A robot hand's forearm turns on a fixed base. This part ties the base to the turning motor's coupling and holds the bearing's inner ring down. Datum: the ring's upper face, z = 0, with z up the axis.
- Inner ring: 25.4 mm bore, 28.8 mm outside. The outer ring, which moves, begins at 28.9 mm.
- Base disc below: 10 mm bore, top face at z = -0.3. Four M2.5 screws come up through it on a 17.5 mm circle, at 45° to x, and end at z = 2.7.
- Coupling disc above: acetal, 20 mm across with a 7 mm bore, underside at z = 3.4, with a slot along x, 5 mm wide and 3.1 mm deep.
- The forearm's opening round the part is 32 mm wide.
- Torque: 0.9 Nm steady, 2.7 Nm with the motor stalled.
- Dry indoor use; 60 a year.

The part must clamp the ring, stay centred and drive a slot, all within a few millimetres of height. I turn it from 6061, which is light and takes the M2.5 threads directly.

The flange is 28.4 mm across. It covers 1.5 mm of the inner ring's face and stays clear of the outer ring. Because the disc's top lies 0.3 mm lower, the screws pull on the ring and not on the disc. A pilot of 9.96 mm, 1.5 mm long, centres the part in the 10 mm bore.

The flange is 3.2 mm thick, which leaves the coupling 0.2 mm of float and gives the screws 2.7 mm of thread without coming through. On top a bar 4.96 mm wide and 3 mm high is milled across the 20 mm boss. Stalled, each half of it carries about 2.7 Nm / 12 mm = 225 N on 7 × 2.8 mm, or 11 MPa, which acetal stands.

The part in CadQuery (millimetres):

```python
"""Base horn."""

import cadquery as cq

LEAD = 0.3  # lead-in of bores and shaft ends
DISC_BORE = 10
DISC_PCD = 17.5
BB_SHOULDER = 28.4
HORN_T = 3.2
HORN_PILOT = 1.5
OLDHAM_D = 20
DOG_W = 5
DOG_H = 3
DOG_PLAY = 0.04

HORN_PROFILE = [(DISC_BORE / 2 - 0.02 - LEAD, -HORN_PILOT), (DISC_BORE / 2 - 0.02, LEAD - HORN_PILOT), (DISC_BORE / 2 - 0.02, 0), (BB_SHOULDER / 2, 0),
                (BB_SHOULDER / 2, HORN_T - LEAD), (BB_SHOULDER / 2 - LEAD, HORN_T)]


def dog(z):
    """The bar along x that lies in a slot of the coupling's disc."""
    plane = cq.Workplane("XY", origin=(0, 0, z))
    bar = plane.box(2 * OLDHAM_D, DOG_W - DOG_PLAY, DOG_H, centered=(True, True, False))
    return plane.circle(OLDHAM_D / 2).extrude(DOG_H).intersect(bar)


horn = (
    cq.Workplane("XZ")
    .polyline([(0, -HORN_PILOT), *HORN_PROFILE, (0, HORN_T)])
    .close()
    .revolve(360, (0, 0), (0, 1))
    .union(dog(HORN_T))
)

result = (
    horn.copyWorkplane(cq.Workplane("XY"))
    .polarArray(DISC_PCD / 2, 45, 360, 4)
    .circle(2.5 / 2)
    .cutBlind(HORN_T)
)
```
